Two-axis gimbals carry the strut drives of a precision gauge. Each axis turns on two of these parts, one at either side.

Measured outward from the face of the swinging member:
- That member has a 5 mm reamed hole, 4 mm deep with a flat floor, and an M3 thread beyond it for at least 8 mm.
- A ball bearing of 5 mm bore lies from 3 to 8 mm.
- A spacer or wave spring, 1.8 mm thick when fitted, lies against the bearing's outer side and must be held there.
- At half the places everything must fit an 11 mm bore and end within 13 mm.

Loads are 25 N across the bearing and 30 N of spring force along the axis. There may be no play. The air carries coolant mist. The part is fitted from outside with a hand tool. 2,400 are needed a year.

A thread does not centre accurately, so the locating is done by a ground journal. It is 4.99 mm in diameter and runs from the bearing into the reamed hole, where it bottoms. The M3 thread only pulls it home. A relief groove behind the thread lets the end face seat flat.

Fitted dry, the journal would be up to 0.01 mm loose in the bearing's 5 mm bore. At a friction of 0.15 the 30 N spring holds the inner ring with only 4.5 N, against 25 N across it. The journal is therefore bonded into the inner ring with retaining compound, which fills the gap and sets while the spring presses. Taking a pivot out then costs its bearing.

The 8 mm head starts 9.8 mm from the face: 8 mm to the bearing's outer side plus 1.8 mm for the spacer or spring. That length sets the spring's compression without adjustment. The head ends at 12.3 mm, inside the 13 mm limit, and has a 1.2 mm screwdriver slot.

With 25 N acting 5.5 mm from the face, a 5 mm section sees about 11 MPa, so strength does not govern. Free-cutting stainless 303 turns well and resists coolant mist. The thread and a groove right under the head are cut first, the slot is milled, and the journal is ground. A grinding wheel cannot leave a sharp corner; without the groove, the radius it does leave would keep the spacer, of 5 mm bore, off the head. The groove is 1 mm wide and 4.6 mm in diameter, and ends 0.8 mm short of the bearing.

The part in build123d (millimetres):

```python
"""Pivot."""

import math
from build123d import *

M3_RELIEF = 1.2
UP = (0, 0, 1)
BRG_D = 5
PIVOT_PILOT, PIVOT_THREAD, PIVOT_BEARING, PIVOT_HEAD = 4, 6, 8, (8, 2.5)  # a pivot's journal runs on into a reamed pilot and bottoms there
PIVOT_SPRING = (7.8, 5.1, 1.8)  # under one head of each pair: 30 N draws both inner rings toward the lips behind the outer ones, where a strut pushes 17 N along the axis at most
PIVOT_SHOULDER = PIVOT_BEARING + PIVOT_SPRING[2]


def corners_of(points):
    """Each corner with the unit ways toward the one before and the one after."""
    flat = [Vector(p[0], p[1]) for p in points]
    return [(b, (a - b).normalized(), (c - b).normalized(), p[2] if len(p) > 2 else 0) for a, b, c, p in zip(flat[-1:] + flat, flat, flat[1:] + flat, points)]


def outline(points):
    """A flat face through corners (x, y) or (x, y, radius)."""
    stops = []
    for b, u, v, r in corners_of(points):
        half = math.radians(u.get_angle(v)) / 2
        stops.append((b + u * (r / math.tan(half)), b + (u + v).normalized() * (r / math.sin(half) - r), b + v * (r / math.tan(half))) if r else (b,))
    edges = []
    for here, there in zip(stops, stops[1:] + stops):
        if len(here) == 3:
            edges.append(Edge.make_three_point_arc(*here))
        if (there[0] - here[-1]).length > 1e-6:
            edges.append(Edge.make_line(here[-1], there[0]))
    face = Face(Wire(edges))
    return face if face.normal_at().Z > 0 else -face


def oblong(x0, x1, y0, y1, r=0):
    return [(x0, y0, r), (x1, y0, r), (x1, y1, r), (x0, y1, r)]


def centred(w, h, r=0, at=(0, 0)):
    return oblong(at[0] - w / 2, at[0] + w / 2, at[1] - h / 2, at[1] + h / 2, r)


def upward(face, z0, z1, mode=Mode.ADD):
    """Extrudes an (x, y) sketch."""
    return extrude(Pos(0, 0, z0) * face, z1 - z0, dir=UP, mode=mode)


def section(profile):
    """A half section through (r, z); a third number bends the way to that point round a centre on the axis at that z."""
    edges = []
    for a, b in zip(profile, profile[1:] + profile):
        p, q = Vector(a[0], 0, a[1]), Vector(b[0], 0, b[1])
        if len(b) == 3:
            c = Vector(0, 0, b[2])
            bulge = (p + q - c * 2) if (p + q - c * 2).length > 1e-6 else Vector(1, 0, 0)
            edges.append(Edge.make_three_point_arc(p, c + bulge.normalized() * (q - c).length, q))
        else:
            edges.append(Edge.make_line(p, q))
    return Face(Wire(edges))


def turned(profile, mode=Mode.ADD):
    return revolve(section(profile), Axis.Z, mode=mode)


PIVOT_R = BRG_D / 2 - 0.005  # retaining compound fills the gap in the bearing's inner ring
PIVOT_GROOVE = (4.6, 1)  # under the head, where the grinding wheel runs out
PIVOT_TIP, PIVOT_NECK = -PIVOT_PILOT - PIVOT_THREAD, -PIVOT_PILOT - M3_RELIEF
PIVOT = [(0, PIVOT_TIP), (1.1, PIVOT_TIP), (1.5, PIVOT_TIP + 0.4), (1.5, PIVOT_NECK), (1.15, PIVOT_NECK), (1.15, -PIVOT_PILOT), (2.3, -PIVOT_PILOT), (2.3, 0.6 - PIVOT_PILOT),
         (PIVOT_R, 0.8 - PIVOT_PILOT), (PIVOT_R, PIVOT_SHOULDER - PIVOT_GROOVE[1]), (PIVOT_GROOVE[0] / 2, PIVOT_SHOULDER - PIVOT_GROOVE[1]),
         (PIVOT_GROOVE[0] / 2, PIVOT_SHOULDER), (PIVOT_HEAD[0] / 2, PIVOT_SHOULDER),
         (PIVOT_HEAD[0] / 2, PIVOT_SHOULDER + PIVOT_HEAD[1]), (0, PIVOT_SHOULDER + PIVOT_HEAD[1])]
PIVOT_SLOT = (1.2, 1.2)

with BuildPart() as pivot:
    turned(PIVOT)
    top = PIVOT_SHOULDER + PIVOT_HEAD[1]
    upward(outline(centred(2 * PIVOT_HEAD[0], PIVOT_SLOT[0])), top - PIVOT_SLOT[1], top, Mode.SUBTRACT)

result = pivot.part
```
